- Five of these carry a cable-chain tray along the front of an overhead beam.
- Datum: the beam's front face and the tray's underside. The tray is 120 mm wide and 60 mm high, and its middle is 137 mm out from the beam. Its lower corners are bent to a radius of 12.1 mm outside.
- The beam has two M6 threads, 26 mm apart, 34 mm above the datum.
- The tray's outer wall has two screw holes for M5, 26 mm apart and 24 mm up. Their screws go in from inside the tray.
- Each arm bears up to 100 N of tray, chain and leads. It should sag well under 1 mm, so that the chain rolls evenly.
- Oil mist; 300 a year.

The tray needs support underneath and something to screw to on its outer side. One strip bent twice does both: an upright against the beam, a flat under the tray and a lip outside it.

I cut it from 7.94 mm S235, 50 mm wide. With 100 N at 137 mm, the flat sags about 0.2 mm; a 3 mm strip would sag 3.7 mm. Stress at the root is 13,700/525 = 26 MPa.

The thickness also lets the lip take M5 threads directly, so the tray's screws need no nuts. The upright rises 50 mm above the tray's underside and has 6.6 mm clearance holes for the beam's M6 threads. The lip stops at 38 mm, below the tray's rim. The bends have a 12 mm inner radius. The upright's holes start 18.7 mm above its bend, but the lip's start only 9.5 mm above theirs, 1.2 times the thickness, where bending can pull them oval. So the lip's holes are drilled and tapped after bending. Laser and press brake need no tooling of their own, and powder coating keeps off the oil.

The part in CadQuery (millimetres):

```python
"""Tray arm. y = 0 is the beam's middle, so its front face is at y = -100; z = 0 is the tray's underside."""

import cadquery as cq

CLEAR = {4: 4.5, 5: 5.5, 6: 6.6, 8: 9, 10: 11, 12: 13.5, 16: 17.5, 20: 22}
BEAM_W = 200
TRAY_W = 120
TRAY_Y = -237
ARM_W = 50
ARM_BACK = 50
ARM_LIP = 38
ARM_T = 7.94
ARM_R = 12
ARM_SCREW_X, ARM_SCREW_Z, LIP_SCREW_Z = (-13, 13), 34, 24
BACK_Y = -BEAM_W / 2
LIP_Y = TRAY_Y - TRAY_W / 2


def holes(y, z, diameter):
    """Cutters for a pair of screws, from y through the sheet towards -y."""
    return (
        cq.Workplane("XZ", origin=(0, y, 0))
        .pushPoints([(x, z) for x in ARM_SCREW_X])
        .circle(diameter / 2)
        .extrude(ARM_T)
    )


arm = (
    cq.Workplane("YZ")
    .polyline([
        (LIP_Y - ARM_T, ARM_LIP),
        (LIP_Y - ARM_T, -ARM_T),
        (BACK_Y, -ARM_T),
        (BACK_Y, ARM_BACK),
        (BACK_Y - ARM_T, ARM_BACK),
        (BACK_Y - ARM_T, 0),
        (LIP_Y, 0),
        (LIP_Y, ARM_LIP),
    ])
    .close()
    .extrude(ARM_W / 2, both=True)
)

# Bends: inside corners at z = 0, outside corners at the bottom
arm = arm.edges("|X").filter(lambda e: abs(e.Center().z) < 0.01).fillet(ARM_R)
arm = arm.edges("|X and <Z").fillet(ARM_R + ARM_T)

arm = arm.cut(holes(BACK_Y, ARM_SCREW_Z, CLEAR[6]))
arm = arm.cut(holes(LIP_Y, LIP_SCREW_Z, 5))

result = arm
```
